A welder in gloves turns this knob to raise or lower a torch. It sits on a 7.96 mm steel shaft that stands 12 mm out of a fixed brass bush; the shaft has a 3 mm cross hole 5 mm from the bush's face. The shaft's pinion, of 6.8 mm pitch radius, moves a rack against about 70 N of weight and drag. The knob must turn freely beside the bush, stay on for good and stand hot spatter. 300 a year.

The pinion needs 70 x 0.0068 = 0.48 N m. On a 40 mm grip that is 24 N at the rim, which finger and thumb can give. Eight flutes, 1.2 mm deep, stop a glove from slipping.

Spatter rules out a plain plastic knob. 6061 aluminium is light and turns well, and the whole body comes from one bar; the flutes are milled.

A hub of 15 mm carries the grip 9 mm away from the bush, which leaves room for fingertips behind it. The 8 mm bore is blind, so the front is closed. A 3 mm hole through hub and shaft takes a pin, which carries the torque and can't work loose like a set screw. It lies 4.8 mm from the hub's end, which leaves 0.2 mm of play to the bush.

The part in FreeCAD (millimetres):

```python
"""Height knob; z runs outward along the shaft from the middle of its pinion, and the bush's face lies at z = 20."""

import FreeCAD as App
import Part
from FreeCAD import Vector

Z = Vector(0, 0, 1)
NY = Vector(0, -1, 0)
LEAD_IN = 0.5

END_FLOAT = 0.2
BOSS_MOUTH = 17
KNOB_SHANK = 8
KNOB_PIN_Z = 25
KNOB_FLUTES = 8
KNOB_HUB, KNOB_START, FLUTE_R, FLUTE_DEPTH = 15, BOSS_MOUTH + 3 + END_FLOAT, 10, 1.2
GRIP_D, GRIP_START, GRIP_END = 40, 29, 39
CHAMFER = 1
BORE_DEPTH = 12.5
PIN_D = 3


def half_section():
    """The turned shape's profile, with its outer corners chamfered."""
    hub_r, grip_r = KNOB_HUB / 2, GRIP_D / 2
    points = [
        (0, KNOB_START),
        (hub_r - CHAMFER, KNOB_START),
        (hub_r, KNOB_START + CHAMFER),
        (hub_r, GRIP_START),
        (grip_r - CHAMFER, GRIP_START),
        (grip_r, GRIP_START + CHAMFER),
        (grip_r, GRIP_END - CHAMFER),
        (grip_r - CHAMFER, GRIP_END),
        (0, GRIP_END),
        (0, KNOB_START),
    ]
    return Part.Face(Part.makePolygon([Vector(r, 0, z) for r, z in points]))


# The revolve starts in the middle of a flute, so its seam is cut away from the grip
first_flute = 180 / KNOB_FLUTES
grip = half_section().rotated(Vector(), Z, first_flute).revolve(Vector(), Z, 360)

flute = Part.makeCylinder(FLUTE_R, GRIP_END, Vector(GRIP_D / 2 + FLUTE_R - FLUTE_DEPTH, 0, KNOB_START))
flutes = [flute.rotated(Vector(), Z, first_flute + 360 * k / KNOB_FLUTES) for k in range(KNOB_FLUTES)]

# Reamed blind bore for the shaft, with a lead-in; the drill goes deeper than the reamer
mouth = Vector(0, 0, KNOB_START)
shaft_bore = [
    Part.makeCylinder(KNOB_SHANK / 2, BORE_DEPTH, mouth),
    Part.makeCylinder((KNOB_SHANK - 0.2) / 2, BORE_DEPTH + 0.6, mouth),
    Part.makeCone(KNOB_SHANK / 2 + LEAD_IN, KNOB_SHANK / 2, LEAD_IN, mouth),
]

# Pin hole across the hub
pin_hole = Part.makeCylinder(PIN_D / 2, KNOB_HUB + 2, Vector(0, KNOB_HUB / 2 + 1, KNOB_PIN_Z), NY)

for tool in flutes + shaft_bore + [pin_hole]:
    grip = grip.cut(tool)

result = grip.removeSplitter()
Part.show(result)
```
